- Core of a driven wheel on a small carriage that runs on steel plate; 2,000 a year.
- Datum: outer face of the axle bearing's inner ring; distances run outward.
- The inner ring's face reaches 15.1 mm diameter; the outer ring starts at 15.4 mm and must not be touched.
- Axle stub: 8 mm diameter, from −0.5 to 15.5 mm, with an M4 thread in its end. Key 2 × 2 × 10 mm, centred at 6.5 mm, its top 4.8 mm from the axis.
- The hub must press on the inner ring when the M4 screw is tightened. Screw head and 14 mm washer together are 4.6 mm high and must not pass 22 mm.
- A rubber tyre, 50 mm outside and at least 5 mm thick, is moulded on between 2 and 22 mm.
- Load 245 N radial and 3.7 N·m. Oil, grit and spatter.

The screw has to clamp the hub against the bearing without bottoming on the stub. I put the washer's seat at 16 mm, 0.5 mm beyond the stub's end. A 14 mm boss stands 2 mm proud at the back: it presses the inner ring and stays inside the outer one.

The seat lies in a dish 6 mm deep, so the 4.6 mm of screw and washer stay below the wheel's face. The rim is 39 mm across and leaves 5.5 mm of rubber.

At the key, 3.7 N·m on a 4 mm radius is 925 N. It bears on 0.8 × 8 mm of keyway side, which is 145 MPa. That is below the yield of 6061-T6, so steel would only add weight. The keyway's top lies at 5 mm radius, which leaves 2 mm of boss over it.

All faces are round about one axis, so it is turned from bar and the keyway is cut afterwards.

The model, in OpenSCAD:

```openscad
// Wheel hub.

$fn = 96;

WHEEL_W = 20;
RIM_D = 39;
DISH_D = 35;
DISH_DEPTH = 6;
HUB_BOSS_D = 14;
TRACK = 71;
STUB_D = 8;
HUB_IN = 49;
HUB_SEAT = TRACK - DISH_DEPTH;
KEY = 2;
KEY_DEPTH = 1.2;
KEYWAY_R = STUB_D / 2 + KEY - KEY_DEPTH + 0.2;
eps = 0.01;

// Z is measured from the middle of the axle.
module wheel_hub() {
    b = STUB_D / 2;
    boss = HUB_BOSS_D / 2;
    rim = RIM_D / 2;
    inner = TRACK - WHEEL_W;

    difference() {
        rotate_extrude()
            polygon([
                [b + 0.3, HUB_IN],
                [boss, HUB_IN],
                [boss, inner],
                [rim, inner],
                [rim, TRACK],
                [DISH_D / 2, TRACK],
                [DISH_D / 2 - 1.5, HUB_SEAT],
                [b, HUB_SEAT],
                [b, HUB_IN + 0.3]
            ]);
        translate([0, -KEY / 2, HUB_IN - eps])
            cube([KEYWAY_R, KEY, HUB_SEAT - HUB_IN + 2 * eps]);
    }
}

wheel_hub();
```
